An autoclave's 8 litre water reservoir needs its top and two sides, to go over a folded bottom with ends that is 187.6 mm wide, 340 mm long and 155.6 mm high, once a cooling coil is inside. From the reservoir's front left lower corner, a lid with a 109 mm plug drops in 95 mm to the right and 140 mm back; round that centre the cabinet roof, its underside 158.8 mm up, has four screw holes for M4 at ±49 mm both ways, and a foam ring of 152 mm bore and 176 mm outside diameter has to be squeezed to 2 mm beneath it. Steam enters the left side through G1/4 sockets 138 mm up, 85 and 140 mm back, the second with a relief valve screwed in from inside; water near 100 °C stands up to 127.5 mm, and 600 are needed a year.

Top and sides are one sheet with two bends, so the coil can be fitted in the open bottom and the hood lowered over it. The seams then run along outside edges.

The sheet is 1.2 mm stainless 304, laser-cut and folded, which is enough for the water load: at the foot of a side 0.00124 N/mm² acts, and 0.00124 x 155² / 15.6 = 1.9 N mm per mm gives 8 MPa.

The top lies 156.8 mm up, 2 mm under the roof. Four 5.4 mm holes take M4 clinch nuts whose 2 mm high bodies set that gap, so the screws can't crush the foam further.

The lid's opening is 110 mm, 0.5 mm clear of the plug all round. It also lets a hand in to fit the relief valve, whose pull ring lies under it. Left sharp, the opening's laser-cut edges could cut that hand, so they are broken by 0.3 mm on both faces before the sheet is folded. The steam ports are 13.5 mm holes, so the valve's 13.16 mm thread passes. Their lower edges are 131 mm up, nearly 4 mm above the full water level.

The part in CadQuery (millimetres):

```python
"""Tank hood, placed as in the autoclave: x runs to the right, y back and z up,
and the reservoir's front left lower corner is at (155, 480, 380)."""

import cadquery as cq

BOTTOM = 40
TOP = 540
MID = (BOTTOM + TOP) / 2
SKIN = 1.2
CLINCH = 5.4
EDGE_BREAK = 0.3
BORE = 190
SHELL_T = 3
SHELL_R = BORE + SHELL_T
SOCKET_L = 22
PORT = 13.5
PORTS = {"water": (0, 620), "electrode": (0, 585), "gauge": (90, 120), "bolt": (90, 160), "transducer": (90, 305),
         "probe 1": (180, 210), "probe 2": (180, 385), "vent": (180, 565), "safety": (180, 620)}  # degrees from the bottom, y
TANK_X, TANK_Y, TANK_Z = (155, 345), (480, 820), (380, TOP - SKIN - 2)
TANK_MID = sum(TANK_X) / 2
FILLER = (TANK_MID, 620)
FILLER_D = 110
ELBOW = 13
OUTLET = SHELL_R + SOCKET_L
TOP_Z = MID + OUTLET + ELBOW

FILLER_SCREWS = [(FILLER[0] + dx, FILLER[1] + dy) for dx in (-49, 49) for dy in (-49, 49)]
TANK_PORTS = [(PORTS[name][1], TOP_Z) for name in ("vent", "safety")]


def block(skin, r):
    """The hood's envelope, drawn in by skin at the sides and top, with upper bends of radius r."""
    return (
        cq.Workplane("XY", origin=(TANK_MID, sum(TANK_Y) / 2, TANK_Z[0]))
        .box(TANK_X[1] - TANK_X[0] - 2 * skin, TANK_Y[1] - TANK_Y[0], TANK_Z[1] - TANK_Z[0] - skin,
             centered=(True, True, False))
        .faces(">Z").edges("|Y").fillet(r)
    )


hood = block(0, 2 * SKIN).cut(block(SKIN, SKIN))

ports = cq.Workplane("YZ", origin=(TANK_X[0], 0, 0)).pushPoints(TANK_PORTS).circle(PORT / 2).extrude(SKIN)
top = cq.Workplane("XY", origin=(0, 0, TANK_Z[1]))
filler = top.pushPoints([FILLER]).circle(FILLER_D / 2).extrude(-SKIN)
screws = top.pushPoints(FILLER_SCREWS).circle(CLINCH / 2).extrude(-SKIN)

# A hand reaches through the filler opening, the largest circle, so its edges are broken on both faces
opened = hood.cut(filler).edges(cq.selectors.RadiusNthSelector(-1)).chamfer(EDGE_BREAK)

result = opened.cut(ports).cut(screws)
```
